In a jar's over-centre latch, this part joins the hand lever to the catch on the lid. It swings over the catch and then pulls it down.

Requirements, measured from its pivot axis in the lever:

- Pivot: two coils of 2.5 mm wire on the lever, 3.0 mm inside, open from outside. The lever is 25 mm wide over the coils, with 14.7 mm between them. At the peak the pull bears on each coil's inner turn, 8.9 mm from the middle.
- Catch: two 2.5 mm wires side by side, 10.75 mm either side of the middle and 24 mm over the outside. With the lever shut and nothing loaded, their tops are 34.2 mm from the axis along the line of pull.
- Latched pull: 100 N. The rest of the closure yields 2 mm under it.
- Peak pull: 215 N with the tallest glass.
- It must swing freely and not drop out when slack.
- The jar is boiled and machine-washed.
- The yearly need is 500,000.

Length is what matters, because it sets the clamping force. A 2.5 mm bar lying on the unloaded catch has its centre 34.2 + 1.25 = 35.4 mm from the pivot. Taking off the 2 mm of yield leaves 33.4 mm. At 50 N per millimetre, an error of 0.5 mm changes the pull by 25 N, so this length is gauged.

The shape is a square U of 2.5 mm hard-drawn 304 wire from a CNC former, with a straight bar to lie across both catch wires. It is 26 mm wide inside, which clears the lever by 0.5 mm a side and the catch by 1 mm.

The ends turn inward as pivots and are sprung into the coils from outside. Their last 2.5 mm is cocked by 25 degrees, which keeps them in. At the peak each side carries 107.5 N, 5.3 mm from where its pin bears on the coil, or about 370 MPa. The wire springs back from more than twice that.

The part in CadQuery (millimetres):

```python
"""Clamp loop."""

from math import cos, radians, sin
import cadquery as cq

WIRE = 2.5
BEND_R = 2.75
LOOP_L, LOOP_Y = 33.4, 14.25  # latched, its bar lies 2 lower than the free catch
PIN_Y, TIP_L, TIP_COCK = 6.5, 2.5, 25  # the ends inside the eyes: short enough to be sprung in by hand


def other_side(point):
    return cq.Vector(point.x, -point.y, point.z)


def pivot_end(y):
    """Corners of an end that runs inward along its pivot from y. The tip is cocked, so that it stays in its eye."""
    return [
        cq.Vector(0, PIN_Y - TIP_L * cos(radians(TIP_COCK)), TIP_L * sin(radians(TIP_COCK))),
        cq.Vector(0, PIN_Y, 0),
        cq.Vector(0, y, 0),
    ]


def clamp_loop_line():
    half = [*pivot_end(LOOP_Y), cq.Vector(0, LOOP_Y, LOOP_L)]
    return cq.Wire.makePolygon([*half, *map(other_side, half[::-1])]).fillet(BEND_R)


path = clamp_loop_line()

result = (
    cq.Workplane(cq.Plane(origin=path.startPoint(), normal=path.tangentAt(0)))
    .circle(WIRE / 2)
    .sweep(path)
)
```
